In coolant mist on a diamond lathe, this body carries a tool head that is turned only for setting (25 a year). Heights count from the slide, lengths forward from the upright axis: it drops over a plate Ø89 × 12 and a block 77 × 53 that reaches 39 forward and 27 to the near side, rests at 43 on a wedge that moves it ±0.25, is held down by two Ø8 shoulder screws with M6 threads at (20, 16) and (−20, −16), and is pressed on the block's near and front sides by an M10 screw with 7 kN at height 23. At height 73 it takes a level shaft Ø25.97 × 43 with a Ø48 shoulder seated 38.5 forward, clamped by an M8 screw leaning 30°; a Ø43.6 socket plate goes behind, keys enter there at 21.5 and 36, and a knock gives 833 N sideways at the head. The M8 screw presses on the shaft through a Ø6.75 saddle, which an M4 spring plunger keeps from the far side, 27.2 forward at height 88.5. An upright M4 retaining screw, 18.5 forward, reaches into a slot in the shaft from the top. An M5 fitting brings cooling air into the bore from the far side, 11 behind the axis at height 73, and four M3 screws on a 34 mm circle hold the socket plate.

The lower half is a hood over the base, and the upper half a bearing for the shaft. I turn it from one bar of stainless 303, which cuts easily and stands the mist. A bore that turns only for setting needn't be hard.

The foot is Ø110, recessed Ø90 up to height 14. Its rim stands 0.5 mm off the slide, so 0.25 remains at the lowest setting. Above lies a pocket of 78 × 54 mm with its ceiling at 43.

The bore is Ø26 H7 and runs right through to the socket's recess. A mouth of Ø48.6 gives the shoulder its face. The clamp screw's hole starts on a Ø8.5 spot face, square to the screw, so the drill doesn't wander.

Two flats, 59 apart, run out in an 18 mm radius below height 43. At 23, where the M10 screw pushes, the wall is therefore full and round.

The model, in FreeCAD:

```python
"""Post."""

import math
import FreeCAD as App
import Part
from FreeCAD import Vector

AXIS_Z = 73  # height of the roll axis, and of the cutting edge
POST_D, POST_TOP, POST_FLATS = 92, 101, 59
FOOT_D, FOOT_GAP, RIM_TOP = 110, 0.5, 9.5
FLARE_R = 40
FLARE_TOP = RIM_TOP + math.sqrt(FLARE_R**2 - (FLARE_R - (FOOT_D - POST_D) / 2) ** 2)
RUNOUT_R, RUNOUT_Z = 18, 43  # the flats end in a radius below this height
EDGE = 0.5  # chamfer on edges and lead-ins
BREAK = 0.3  # chamfer on the rims of the top and rear recesses, the key holes and the plunger's way
MOUTH_D, SHOULDER_X = 48.6, 38.5
BORE_D = 26  # H7, right through; leaves room above it for the clamp screw and its saddle's guide
REAR_D, REAR_X = 44, -34  # recess for the rear plate
CLAMP_X, CLAMP_RECESS_D, CLAMP_RECESS = 33, 19, 2.5
KEEPER_X, KEEPER_RECESS_D, KEEPER_RECESS = 18.5, 7, 1.2
NOTCH_W = 4  # the two recesses run into each other
RECESS_D, RECESS_TOP = 90, 14  # over the adapter plate
POCKET_L, POCKET_W, POCKET_R, CEILING = 78, 54, 12, 43  # over swivel and wedge
LOCK_KEY_HOLE, HEIGHT_KEY_HOLE = 11, 9  # in the post's back: the lock screw goes in by one, and a key reaches the height screw by the other
AIR_X, AIR_TAP_DEPTH = -11, 6.5  # port for the cooling air, in the far flat
LOCK_Z = 21.5
HEIGHT_KEY_Z = 36
TIES = [(20, 16), (-20, -16)]  # two shoulder screws, ISO 7379, guide the wedge and carry the springs; they clear the swivel
TIE_D = 8
TIE_M = 6
TIE_HOLE = TIE_D + 0.03
TIE_SEAT = 2
TIE_TAP_DEPTH = 15
TIE_DRILL_DEPTH = 18
GRIP_M = 10
GRIP_Z = 23
GRIP_ANGLE = 130
GRIP_SEAT = 30
CLAMP_M = 8
CLAMP_LEAN = 30
CLAMP_DEPTH = 16.4
CLAMP_TAP_DEPTH = 11.4
CLAMP_SPOT_D, CLAMP_SPOT = 8.5, 2.6  # a spot face, square to the screw, on which drill and tap start
CONTACT_X = CLAMP_X - CLAMP_DEPTH * math.sin(math.radians(CLAMP_LEAN))
CONTACT_R = POST_TOP - CLAMP_RECESS - AXIS_Z - CLAMP_DEPTH * math.cos(math.radians(CLAMP_LEAN))
SADDLE_BORE = 6.8
SADDLE_SKIRT = 0.6
PLUNGER_M = 4
PLUNGER_UP = 4.8
PLUNGER_WAY = 12
KEEPER_M = 4
PUSH_IN_FITTING_D = 5  # thread diameter, major
REAR_PCD = 34
REAR_M = 3
REAR_DRILL_DEPTH, REAR_TAP_DEPTH = 8.5, 6
REAR_SCREWS = [(REAR_PCD / 2 * math.cos(math.radians(a)), REAR_PCD / 2 * math.sin(math.radians(a))) for a in (45, 135, 225, 315)]
CORE = {2.5: 2.05, 3: 2.5, 4: 3.3, 5: 4.2, 6: 5, 8: 6.8, 10: 8.5}
CLEAR = {1.6: 1.9, 3: 3.4, 4: 4.5, 8: 9}
DOWN = Vector(0, 0, -1)
ON_FLANK = App.Placement(Vector(CONTACT_X, 0, AXIS_Z + CONTACT_R), App.Rotation(Vector(0, 1, 0), CLAMP_LEAN))  # the middle of the saddle's face; z runs up the clamp screw
ON_SEAT = (App.Placement(Vector(0, 0, 0), App.Rotation(Vector(0, 0, 1), GRIP_ANGLE))
           * App.Placement(Vector(GRIP_SEAT, 0, GRIP_Z), App.Rotation(Vector(0, 1, 0), 90)))  # the height lock's tip; z runs out along its screw


def across(x, z=0):
    """The plane across the barrel at x; its own axes are y and z, and it faces the work."""
    return App.Placement(Vector(x, 0, z), App.Rotation(Vector(1, 1, 1), 120))


def counterbore(place, d, bore_d, bore_depth, depth):
    """A hole down from the place, wider as far as bore_depth and open above."""
    hole = Part.makeCylinder(d / 2, depth, Vector(0, 0, 0), DOWN)
    bore = Part.makeCylinder(bore_d / 2, depth + bore_depth, Vector(0, 0, depth), DOWN)
    return hole.fuse(bore).transformed(place.toMatrix())


def back_rim(shape, d, z, x):
    """The edges where a round opening along x, which starts at x, leaves the post's back."""
    return [e for e in shape.Edges
            if all(v.X < x - EDGE and abs(math.hypot(v.Y, v.Z - z) - d / 2) < 0.01 for v in e.Vertexes)]


outline = Part.makePolygon([Vector(0, r, z) for r, z in (
    (FOOT_D / 2, RIM_TOP), (FOOT_D / 2, FOOT_GAP + EDGE), (FOOT_D / 2 - EDGE, FOOT_GAP), (RECESS_D / 2 + EDGE, FOOT_GAP),
    (RECESS_D / 2, FOOT_GAP + EDGE), (RECESS_D / 2, RECESS_TOP), (0, RECESS_TOP), (0, POST_TOP),
    (POST_D / 2, POST_TOP), (POST_D / 2, FLARE_TOP))])
half_sweep = math.asin((FLARE_TOP - RIM_TOP) / FLARE_R) / 2
flare = Part.Arc(
    Vector(0, POST_D / 2, FLARE_TOP),
    Vector(0, POST_D / 2 + FLARE_R * (1 - math.cos(half_sweep)), FLARE_TOP - FLARE_R * math.sin(half_sweep)),
    Vector(0, FOOT_D / 2, RIM_TOP)).toShape()
post = Part.Face(Part.Wire(outline.Edges + [flare])).revolve(Vector(0, 0, 0), Vector(0, 0, 1), 360)

# the two flats
flat = Part.makeBox(2 * FOOT_D, POST_D, 2 * POST_TOP, Vector(-FOOT_D, POST_FLATS / 2, RUNOUT_Z - RUNOUT_R))
flat = flat.makeFillet(RUNOUT_R, [
    e for e in flat.Edges
    if abs(e.CenterOfMass.y - POST_FLATS / 2) < 0.01 and abs(e.CenterOfMass.z - (RUNOUT_Z - RUNOUT_R)) < 0.01])
post = post.cut(flat).cut(flat.mirror(Vector(0, 0, 0), Vector(0, 1, 0)))
post = post.makeChamfer(EDGE, [e for e in post.Edges if e.BoundBox.ZMin > POST_TOP - 0.01])

# mouth, bore and rear recess
barrel = Part.makePolygon([Vector(x, y, AXIS_Z) for x, y in (
    (POST_D, 0), (POST_D, MOUTH_D / 2), (SHOULDER_X, MOUTH_D / 2), (SHOULDER_X, BORE_D / 2 + EDGE), (SHOULDER_X - EDGE, BORE_D / 2),
    (REAR_X, BORE_D / 2), (REAR_X, REAR_D / 2), (-POST_D, REAR_D / 2), (-POST_D, 0), (POST_D, 0))])
post = post.cut(Part.Face(barrel).revolve(Vector(0, 0, AXIS_Z), Vector(1, 0, 0), 360))
post = post.makeChamfer(BREAK, back_rim(post, REAR_D, AXIS_Z, REAR_X))

# clamp screw and saddle
post = post.cut(Part.makeCylinder(CLAMP_RECESS_D / 2, CLAMP_RECESS, Vector(CLAMP_X, 0, POST_TOP), DOWN))
clamp = ON_FLANK * App.Placement(Vector(0, 0, CLAMP_DEPTH), App.Rotation())
post = post.cut(Part.makeCylinder(CLAMP_SPOT_D / 2, 2 * CLAMP_SPOT, Vector(0, 0, CLAMP_SPOT), DOWN).transformed(clamp.toMatrix()))
post = post.cut(counterbore(clamp, SADDLE_BORE, CLAMP_M, CLAMP_TAP_DEPTH, CLAMP_DEPTH + SADDLE_SKIRT))

# plunger
plunger = ON_FLANK * App.Placement(Vector(0, POST_FLATS / 2, PLUNGER_UP), App.Rotation(Vector(1, 0, 0), -90))
post = post.cut(counterbore(plunger, PLUNGER_M, CLEAR[PLUNGER_M], PLUNGER_WAY, POST_FLATS / 2 - PLUNGER_M / 2))
sink_r = CLEAR[PLUNGER_M] / 2 + BREAK
post = post.cut(Part.makeCone(sink_r, 0, sink_r, Vector(0, 0, 0), DOWN).transformed(plunger.toMatrix()))

# keeper, and the notch from its recess to the clamp screw's
recess = Part.makeCylinder(KEEPER_RECESS_D / 2, KEEPER_RECESS, Vector(KEEPER_X, 0, POST_TOP - KEEPER_RECESS))
notch = Part.makeBox(CLAMP_X - KEEPER_X, NOTCH_W, KEEPER_RECESS, Vector(KEEPER_X, -NOTCH_W / 2, POST_TOP - KEEPER_RECESS))
post = post.cut(recess.fuse(notch).removeSplitter())
post = post.cut(Part.makeCylinder(KEEPER_M / 2, POST_TOP - AXIS_Z, Vector(KEEPER_X, 0, AXIS_Z)))
top = max(post.Faces, key=lambda f: f.CenterOfMass.z)
post = post.makeChamfer(BREAK, min(top.Wires, key=lambda w: w.BoundBox.DiagonalLength).Edges)

pocket = Part.makeBox(POCKET_L, POCKET_W, CEILING - RECESS_TOP, Vector(-POCKET_L / 2, -POCKET_W / 2, RECESS_TOP))
pocket = pocket.makeFillet(POCKET_R, [e for e in pocket.Edges if e.BoundBox.ZLength > 1])
post = post.cut(pocket)
for d, depth in ((TIE_HOLE, TIE_SEAT), (TIE_M, TIE_TAP_DEPTH), (CORE[TIE_M], TIE_DRILL_DEPTH)):
    for x, y in TIES:
        post = post.cut(Part.makeCylinder(d / 2, depth, Vector(x, y, CEILING)))

KEY_HOLES = ((LOCK_KEY_HOLE, LOCK_Z), (HEIGHT_KEY_HOLE, HEIGHT_KEY_Z))
for d, z in KEY_HOLES:
    post = post.cut(Part.makeCylinder(d / 2, FOOT_D).transformed(across(-FOOT_D, z).toMatrix()))
post = post.makeChamfer(BREAK, [e for d, z in KEY_HOLES for e in back_rim(post, d, z, -POCKET_L / 2)])

post = post.cut(Part.makeCylinder(GRIP_M / 2, FOOT_D / 2).transformed(ON_SEAT.toMatrix()))
air = App.Placement(Vector(AIR_X, POST_FLATS / 2, AXIS_Z), App.Rotation(Vector(1, 0, 0), -90))
post = post.cut(counterbore(air, CORE[PUSH_IN_FITTING_D], PUSH_IN_FITTING_D, AIR_TAP_DEPTH, POST_FLATS / 2))
for d, depth in ((REAR_M, REAR_TAP_DEPTH), (CORE[REAR_M], REAR_DRILL_DEPTH)):
    for y, z in REAR_SCREWS:
        post = post.cut(Part.makeCylinder(d / 2, depth, Vector(y, z, 0)).transformed(across(REAR_X, AXIS_Z).toMatrix()))

result = post
Part.show(result)
```
